- A rotary union hangs under the turning chuck spindle of a wafer grinder and brings it vacuum and water. This part stops the union's body from turning with the spindle, without forcing it sideways or up and down.
- Datum: the spindle's axis, and the saddle floor under it.
- The union's side port is a round stub, 18 mm in diameter. It points straight out from the axis, from 22 to 48 mm, 39 mm above the floor. A hose is screwed into its end.
- The floor has two tapped M5 holes, 60 mm out from the axis and 12 mm to each side of the port's line.
- The union comes down from above with the finished spindle, when the floor can no longer be reached well.
- A pulley turns from 100 mm above the floor upward.
- Worst load: the seals seize, and the drive's peak of 18 N·m comes on the port.
- Drips are possible. Quantity: 50 a year.

An open fork answers this: the port drops into it as the spindle is lowered, and nothing has to be fastened afterwards. The slot is 18.5 mm wide, so the port has 0.25 mm on each side and stays free to move up and outward. A round bottom centred on the port would leave only 0.25 mm below it too, and the bend alone can set the slot 0.3 mm too high: the fork could then push the union up. So the slot goes 3 mm deeper, its round bottom centred 3 mm below the port's centre. That leaves 3.25 mm under the port, and small errors of position then don't strain the union.

I cut the stay from 3 mm 304 sheet and bend it once. The foot, 32 mm long, points away from the axis, so its two screws stay clear of the union. The upright stands 40 mm from the axis, within the stub's length, and ends 14 mm above the port's centre.

A seized union would push with 18 N·m / 0.04 m = 450 N, in the plane of the upright, which is its stiff direction. Tumbling takes off the burrs, and drips don't rust it.

The model, in CadQuery:

```python
"""Union stay. A fork round the union's port, which keeps its body from turning.

z runs up the spindle's axis; z = 0 is the chuck's face, 343 above the saddle floor. The port points to -x.
"""

import cadquery as cq

CLEARANCE = {3: 3.4, 4: 4.5, 5: 5.5, 6: 6.6, 8: 9, 10: 11, 16: 17.5}
SADDLE_Z = (-375, -135)
SADDLE_FLOOR = 32
UNION_PORT_DROP = 60
FORK_X = (-72, -40)
FORK_W = 44
FORK_GAP = 18.5
FORK_RISE = 14
FORK_DROP = 3  # from the port's centre down to that of the slot's round bottom, so that the fork can't push the union up
UNION_Z = -244
BRACKET_T = 3
STAY_SCREWS = [(-60, -12), (-60, 12)]

floor, port = SADDLE_Z[0] + SADDLE_FLOOR, UNION_Z - UNION_PORT_DROP
toe, heel = FORK_X

stay = (
    cq.Workplane("XZ")
    .polyline([
        (toe, floor),
        (heel, floor),
        (heel, port + FORK_RISE),
        (heel - BRACKET_T, port + FORK_RISE),
        (heel - BRACKET_T, floor + BRACKET_T),
        (toe, floor + BRACKET_T),
    ])
    .close()
    .extrude(FORK_W / 2, both=True)
)
stay = stay.edges(cq.selectors.NearestToPointSelector((heel, 0, floor))).fillet(2 * BRACKET_T)
stay = stay.edges(cq.selectors.NearestToPointSelector((heel - BRACKET_T, 0, floor + BRACKET_T))).fillet(BRACKET_T)

fork = cq.Workplane("YZ", origin=(heel, 0, port - FORK_DROP))
stay = stay.cut(fork.circle(FORK_GAP / 2).extrude(-BRACKET_T))
stay = stay.cut(fork.center(0, (FORK_DROP + FORK_RISE) / 2).rect(FORK_GAP, FORK_DROP + FORK_RISE).extrude(-BRACKET_T))

stay = stay.cut(
    cq.Workplane("XY", origin=(0, 0, floor))
    .pushPoints(STAY_SCREWS)
    .circle(CLEARANCE[5] / 2)
    .extrude(BRACKET_T)
)

result = stay
```
